This joins a camera to a drone's quick-release port, and sets the pattern for payloads of up to 8 kg. z = 0 is the port's mouth; the port lies at negative z.

- The port's cup is 38 mm square, with 3.2 mm corner radii, and 13 mm deep. A rib of 2.5 mm radius stands on its wall at y = -19; 3.2 mm fillets widen its foot to 9.4 mm.
- A sprung bolt crosses it along x at y = 0, z = -7.5. It is 5.9 mm thick where it locks, at x = 0. Pressed by 7 mm, it brings a 3.5 mm waist there, and the payload must slip off. Inside the cup it carries a spring 8 mm across and two clips 9 mm across.
- A contact block, 13.6 x 5.2 mm, sits at y = 10 and must reach z = -9. It hangs from a shoulder of 16 x 7 mm, 12 mm behind its tip.
- A foam gasket under the rim of the 44 mm square port needs a flat face.
- The camera's cradle grips two flanks 46 mm apart, with M3 screws along x at y = 0, z = 5.
- Pull: 150 N at 1.9 g, with a factor of 1.5.
- Outdoors; 100 a year.

The bolt has to hold in one position and let go in the other, so the ear has a keyhole: a 6 mm eye that opens toward negative z through a 4.2 mm throat. The thick part of the bolt can't pass it, and the 3.5 mm waist can.

That leaves two legs, 3.5 mm wide and 4 mm thick. At 225 N the bolt pulls on them and wedges them apart. Some 0.53 N m on 8.2 mm³, plus the direct pull, makes about 73 MPa in each. That is comfortable for 6061, so I mill the part from it and anodise it.

A rim 9.5 mm deep and 37.85 mm square centres the adapter before the ear meets the bolt. It has gaps for the bolt on both sides and one for the rib, so it enters one way round only. The flange is 46 mm square and 8 mm thick. A pocket lightens it, but leaves 8 mm walls for the cradle's threads and a 3 mm floor with a window for the contacts.

The part in build123d (millimetres):

```python
"""Camera adapter. The payload's half of the quick release, in aluminium: its ear carries the port's whole rating."""

from math import radians, tan
from build123d import *

SMALL_R = 3.2
PORT_L = 45
CLIP_W = 44
CLIP_T = 3
CLIP_R = 4
CLIP_ROOM = CLIP_W - 2 * CLIP_T
BOLT_Z = 37.5
BOLT_D = 6
EAR_T = 4
EAR_W = 13
EAR_L = 11.5
EAR_THROAT = 4.2
EAR_FLARE = 60
PLUG_RIM_H, PLUG_RIM_T, PLUG_LEAD_IN, PLUG_RIM_GAP = 9.5, 2.5, 1.5, 11
ADAPTER_PLAY = 0.15
PINS_Y = 10
COVER_T, ADAPTER_W, ADAPTER_T, ADAPTER_SCREW_Z = 3, 46, 8, 5
PADS, PADS_PLAY, ADAPTER_POCKET = (13.6, 5.2, 1.6), 0.2, (30, 38)
DOWN = (Align.CENTER, Align.CENTER, Align.MAX)


def outline(corners):
    """A closed outline through corners (x, y), or (x, y, radius) where they are rounded."""
    if sum(a[0] * b[1] - a[1] * b[0] for a, b in zip(corners, corners[1:] + corners[:1])) < 0:
        corners = corners[::-1]
    with BuildSketch() as sketch:
        Polygon(*[corner[:2] for corner in corners], align=None)
        for x, y, *radius in corners:
            if radius:
                fillet(sketch.vertices().sort_by_distance((x, y, 0))[0], radius[0])
    return sketch.sketch


def both_ways(half):
    """Corners on the +x side, followed by their mirror images."""
    return half + [(-x, *rest) for x, *rest in reversed(half)]


def across(x):
    """The sketch plane (y, z) at x; it looks along +x."""
    return Plane.YZ.offset(x)


def rounded_rectangle(width, height, radius):
    with BuildSketch() as sketch:
        RectangleRounded(width, height, radius)
    return sketch.sketch


def plug_rim(play):
    """Outside and inside of the rim that centres a plug in the port's cup."""
    outer = CLIP_ROOM - play
    return rounded_rectangle(outer, outer, SMALL_R), rounded_rectangle(outer - 2 * PLUG_RIM_T, outer - 2 * PLUG_RIM_T, SMALL_R)


def ear_plan():
    return rounded_rectangle(EAR_T, EAR_W, 0.5)


PLUG_RIM_GAPS = (0, 180, 270)  # two for the bolt, one for the key
EAR_EYE_Z = BOLT_Z - PORT_L
EAR_APEX_Z = EAR_EYE_Z - (BOLT_D ** 2 - EAR_THROAT ** 2) ** 0.5 / 2 + EAR_THROAT / 2 / tan(radians(EAR_FLARE / 2))


def port_plug(flange, thickness, play, eye):
    """What goes into a port: a flange on z = 0, a keyed rim that centres it before the ear meets the bolt, and an ear whose eye opens in a vee."""
    outer, inner = plug_rim(play)
    with BuildPart() as plug:
        extrude(outer, -PLUG_RIM_H)
        chamfer(plug.edges().group_by(Axis.Z)[0], PLUG_LEAD_IN)
        extrude(inner, -PLUG_RIM_H, mode=Mode.SUBTRACT)
        with Locations(*[Rot(Z=angle) * Pos(X=CLIP_ROOM / 2) for angle in PLUG_RIM_GAPS]):
            Box(4 * PLUG_RIM_T, PLUG_RIM_GAP, PLUG_RIM_H, align=DOWN, mode=Mode.SUBTRACT)
        extrude(ear_plan(), -EAR_L)
        with BuildSketch(Plane.YZ):
            with Locations((0, EAR_EYE_Z + (eye - BOLT_D) / 2)):
                Circle(eye / 2)
            add(outline([(0, EAR_APEX_Z)] + both_ways([((EAR_L + EAR_APEX_Z) * tan(radians(EAR_FLARE / 2)), -EAR_L)])))
        extrude(amount=EAR_T, both=True, mode=Mode.SUBTRACT)
        extrude(flange, thickness)
    return plug.part


def adapter_flange():
    return rounded_rectangle(ADAPTER_W, ADAPTER_W, CLIP_R)


def pads_window():
    width, height, radius = PADS
    return Pos(Y=PINS_Y) * rounded_rectangle(width + PADS_PLAY, height + PADS_PLAY, radius + PADS_PLAY / 2)


with BuildPart() as adapter:
    add(port_plug(adapter_flange(), ADAPTER_T, ADAPTER_PLAY, BOLT_D))
    extrude(Pos(Z=COVER_T) * rounded_rectangle(*ADAPTER_POCKET, SMALL_R), ADAPTER_T, mode=Mode.SUBTRACT)
    extrude(pads_window(), COVER_T, mode=Mode.SUBTRACT)
    with Locations(across(0) * Pos(0, ADAPTER_SCREW_Z)):
        Hole(3 / 2)

result = adapter.part
```
